We need the large wheel of a 6 to 1 rotor drive for a toy quadcopter, four per craft and 400,000 a year.

It meshes with a 9-tooth acetal pinion: module 0.3, 20° pressure angle, profile shift +0.35, axis 9.45 mm away. With the pod's underside as datum, the pinion spans z 23.4 to 27.0 mm and the motor's flat top is at z 23, partly under the wheel.

The wheel presses on a knurled 2.6 mm shaft neck that starts at a shoulder at z 23.55. Just below, at z 23.4, lies the end of a bronze bush, 5 mm outside; the wheel must also keep that bush from creeping out. The neck is free up to the pod's roof at z 29.9.

Torque is 4.9 mN·m in steady use and 7.5 at most, at up to 5,900 rpm. There will be no grease, and it should be light and quiet.

Running dry against a small pinion asks for acetal, and moulding gives the teeth at no extra cost per piece. As the pinion is acetal too, and two plain acetals squeak and wear when they run dry together, the wheel is moulded in a grade lubricated with PTFE or silicone. With 54 teeth the ratio is 6. A shift of −0.35 cancels the pinion's, so the centre distance stays 0.3 × 63 / 2 = 9.45 mm. The teeth are thinned by 0.08 mm for backlash.

At 7.5 mN·m the tooth force is 7.5 / 8.1 = 0.93 N, so a face of 2.2 mm is ample. It spans z 24 to 26.2, 1 mm above the motor and well inside the pinion's length.

The hub is longer than the rim, z 23.55 to 28, to give the press fit length; the bore is 2.54 mm, 0.06 mm tight. At 4.7 mm across, its lower end covers most of the bush's end and keeps it in.

Between hub and rim the web is thinned to 1.1 mm and pierced by six 2.2 mm holes to save mass. A small pad on it takes the gate, away from the teeth.

The part in build123d (millimetres):

```python
"""Main gear."""

import math
from build123d import *

FINE = 0.5
MODULE = 0.3
WHEEL_TEETH = 54
SHIFT = 0.35
BACKLASH = 0.08
WHEEL_Z = 24
WHEEL_H = 2.2
BUSH_L = 3
LOWER_BUSH_Z = 9
UPPER_BUSH_Z = 20.4
END_FLOAT = 0.3
BEARING_TOP = UPPER_BUSH_Z + BUSH_L
NECK_D = 2.6
JOURNAL = (LOWER_BUSH_Z - END_FLOAT / 2, BEARING_TOP + END_FLOAT / 2)  # the shaft's journal, up to the shoulder on which the wheel sits
WHEEL_HUB = (JOURNAL[1], 28)
WHEEL_RIM = 13
WEB_HOLES_R = 4.6
GATE_PAD = (0, 4.6)
TIGHT = 0.06


def slope(angle):
    return math.tan(math.radians(angle))


def polar(r, angle):
    return r * math.cos(math.radians(angle)), r * math.sin(math.radians(angle))


def outline(points, r=0):
    with BuildSketch() as s:
        area = sum(a[0] * b[1] - b[0] * a[1] for a, b in zip(points, [*points[1:], points[0]]))
        Polygon(*(points if area > 0 else points[::-1]), align=None)
        if r:
            fillet(s.vertices(), r)
    return s.sketch


def turned(profile, at=(0, 0), arc=360):
    """A profile of (r, z) points revolved about an upright axis."""
    with BuildPart() as p:
        revolve(Plane.XZ * outline(profile), Axis.Z, arc)
    return p.part.moved(Pos(*at))


def post(d, z0, z1, angle=FINE, at=(0, 0), lead=0):
    """A round boss or core pin of diameter d at z0 that narrows toward z1, with a lead-in chamfer at its tip."""
    tip, way = d / 2 - abs(z1 - z0) * slope(angle), math.copysign(1, z1 - z0)
    end = [(tip + lead * slope(angle), z1 - way * lead), (tip - lead, z1)] if lead else [(tip, z1)]
    return turned([(0, z0), (d / 2, z0), *end, (0, z1)], at)


def bore(d, z0, z1, angle=0, at=(0, 0), lead=0.3):
    """A hole from its mouth at z0 to its floor at z1, where it is d across, with a lead-in chamfer."""
    way = math.copysign(1, z1 - z0)
    mouth = d / 2 + abs(z1 - z0) * slope(angle)
    return turned([(0, z0), (mouth + lead, z0), (mouth, z0 + way * lead), (d / 2, z1), (0, z1)], at)


def involute_gear(teeth, shift, thinner=0):
    """A 20 degree spur gear with a tooth gap on +x."""
    pitch, pressure = MODULE * teeth / 2, math.radians(20)
    base, tip, root = pitch * math.cos(pressure), pitch + MODULE * (1 + shift), pitch - MODULE * (1.25 - shift)
    involute = lambda a: math.tan(a) - a
    half = lambda r: math.degrees((MODULE * (math.pi / 2 + 2 * shift * math.tan(pressure)) - thinner) / (2 * pitch) + involute(pressure) - involute(math.acos(min(base / r, 1))))
    radii, step = (max(base, root), (max(base, root) + tip) / 2, tip), 360 / teeth
    with BuildSketch() as s:
        with BuildLine():
            for centre in ((k + 0.5) * step for k in range(teeth)):
                for side in (-1, 1):
                    ThreePointArc(*(polar(r, centre + side * half(r)) for r in radii))
                    if root < base:
                        Line(polar(root, centre + side * half(base)), polar(base, centre + side * half(base)))
                Line(polar(tip, centre - half(tip)), polar(tip, centre + half(tip)))
                Line(polar(root, centre + half(root)), polar(root, centre + step - half(root)))
        make_face()
    return s.sketch


(low, high), r = WHEEL_HUB, NECK_D / 2
with BuildPart() as p:
    extrude(Pos(0, 0, WHEEL_Z) * involute_gear(WHEEL_TEETH, -SHIFT, BACKLASH), amount=WHEEL_H, dir=(0, 0, 1))
    for z, way in ((WHEEL_Z, 1), (WHEEL_Z + WHEEL_H, -1)):
        add(post(WHEEL_RIM, z, z + way * 0.55, 20), mode=Mode.SUBTRACT)
    add(turned([(0, low), (r + 1.05, low), (r + 1.25, low + 0.3), (r + 1.3, WHEEL_Z + WHEEL_H / 2), (r + 1.25, high - 0.3), (r + 0.95, high), (0, high)]))
    with Locations((0, 0, WHEEL_Z + WHEEL_H / 2)), PolarLocations(WEB_HOLES_R, 6):
        Cylinder(1.1, WHEEL_H, mode=Mode.SUBTRACT)
    add(post(1.4, WHEEL_Z + WHEEL_H / 2, high, 3, GATE_PAD))
    add(bore(NECK_D - TIGHT, low, high, lead=0.1), mode=Mode.SUBTRACT)

result = p.part
```
